This plate closes a robot's pedestal and carries its shoulder drive. Datum: shoulder axis, base seat z=0, x rearwards, mm.

Base: outline R84 in front, sides straight at ±84, column from x=96. The opening underneath is R67, square-backed at x=68. M6 threads at radius 76, every 36° from 90° to 270°, and at (85,±76). Dowels, 5 mm, at (77,±61).

Motor below, face at z=0: pilot 50, four M5 on 70 at 45°, and a 1 mm O-ring round the pilot to hold grease.

Reducer above, seat at z=9: 110 across, twelve M4 on 102 from 15°.

The arm sweeps over at z=13, and its zero mark passes (0,61.5). Optional M6 stop screws go at (77,±30).

Loads: 137 N m about the axis and, briefly, 500 N m tilting. Indoors; 1,000 a year.

The plate has to hold motor and reducer on one axis, keep grease in and stay under the sweeping arm. I mill it from 6061-T6 plate, with both pilots bored in one set-up so that they are concentric.

It is 11 mm thick, which leaves 2 mm below the arm. A 2 mm deep recess centres the reducer and leaves the required 9 mm above the motor. That gives the M4 threads over two diameters. Tilting loads the worst one with 4 × 500 / (12 × 0.102) = 1.6 kN.

The M6 heads sit in 6.5 mm counterbores, 0.5 mm below the surface, with 4.5 mm of plate under them. The O-ring groove is 0.78 mm deep, so a 1 mm cord is squeezed by 22%. The four M5 holes run right through the wall, outside this O-ring and inside the one in the reducer's face, so their screws go in with thread-locker, which seals the threads.

The outline follows the base and stops 1 mm short of the column. Dowel holes are a sliding 5.03 mm. A shallow dimple at (0,63.5) marks zero. The plate is painted, with the seats masked.

CAD program (OpenSCAD, mm):

```openscad
// Deck plate. Heights here count from the robot's table: the base seat, z=0 in the brief, is at z=202.

$fn = 96;
FINE = 240;  // facets of the large rounds
eps = 0.01;

CLEAR_6 = 6.6;
LEAD_IN = 0.5;
DOWEL_SLIP = 5.03;
BASE_R = 84;
DECK_SEAT = 202;
DECK_Z = 213;
SEAM_X = 96;
SEAM = 1;
DECK_SCREW_R = 76;
DECK_SCREWS = [
    for (a = [90 : 36 : 270]) DECK_SCREW_R * [cos(a), sin(a)],
    [85, -DECK_SCREW_R],
    [85, DECK_SCREW_R]
];
DECK_DOWELS = [[77, -61], [77, 61]];
DECK_STOP_HOLES = [[77, -30], [77, 30]];
SHOULDER_R = 62;
MARK_D = 3.175;

MOTOR_PILOT = 50;
MOTOR_CIRCLE = 70;
MOTOR_WALL = 9;
// an O-ring's groove, in cords; the cord round an arm motor's pilot
SEAL_DEPTH = 0.78;
SEAL_WIDTH = 1.4;
MOTOR_CORD = 1;
MOTOR_GLAND_D = MOTOR_PILOT + 2 * SEAL_WIDTH * MOTOR_CORD;
MOTOR_GLAND_DEPTH = SEAL_DEPTH * MOTOR_CORD;
GEAR_D = 110;
GEAR_CIRCLE = 102;
J1_SEAT = DECK_SEAT + MOTOR_WALL;
CENTRE = [[0, 0]];

DECK_HEADS = DECK_Z - 6.5;
DECK_MARK = [[0, SHOULDER_R + 1.5]];

function ring(circle, count, first = 0) =
    [for (k = [0 : count - 1]) circle / 2 * [cos(first + 360 * k / count), sin(first + 360 * k / count)]];

module drilled(d, z0, z1, at = CENTRE) {
    for (p = at)
        translate([p[0], p[1], z0])
            cylinder(d = d, h = z1 - z0);
}

// A bore from above, with a lead-in at its mouth.
module seat(d, mouth, floor) {
    rotate_extrude($fn = FINE)
        polygon([
            [0, floor],
            [d / 2, floor],
            [d / 2, mouth - LEAD_IN],
            [d / 2 + LEAD_IN, mouth],
            [d / 2 + LEAD_IN, mouth + eps],
            [0, mouth + eps]
        ]);
}

// Round in front, square behind.
module d_plan(r, back) {
    circle(r, $fn = FINE);
    translate([0, -r])
        square([back, 2 * r]);
}

// The bore for an arm motor's pilot, with the gland of the O-ring that keeps the grease in.
module motor_seat(mouth, end) {
    drilled(MOTOR_PILOT, mouth - eps, end + eps, $fn = FINE);
    drilled(MOTOR_GLAND_D, mouth - eps, mouth + MOTOR_GLAND_DEPTH, $fn = FINE);
}

module deck() {
    difference() {
        translate([0, 0, DECK_SEAT])
            linear_extrude(DECK_Z - DECK_SEAT)
                d_plan(BASE_R, SEAM_X - SEAM);

        seat(GEAR_D, DECK_Z, J1_SEAT);
        motor_seat(DECK_SEAT, J1_SEAT);
        drilled(4, DECK_SEAT - eps, J1_SEAT + eps, ring(GEAR_CIRCLE, 12, 15));
        drilled(5, DECK_SEAT - eps, J1_SEAT + eps, ring(MOTOR_CIRCLE, 4, 45));
        drilled(CLEAR_6, DECK_SEAT - eps, DECK_Z + eps, DECK_SCREWS);
        drilled(11, DECK_HEADS, DECK_Z + eps, DECK_SCREWS);
        drilled(DOWEL_SLIP, DECK_SEAT - eps, DECK_Z + eps, DECK_DOWELS);
        drilled(6, DECK_SEAT - eps, DECK_Z + eps, DECK_STOP_HOLES);  // M6, for stop screws that narrow J1's range
        drilled(MARK_D, DECK_Z - 1, DECK_Z + eps, DECK_MARK);
    }
}

deck();
```
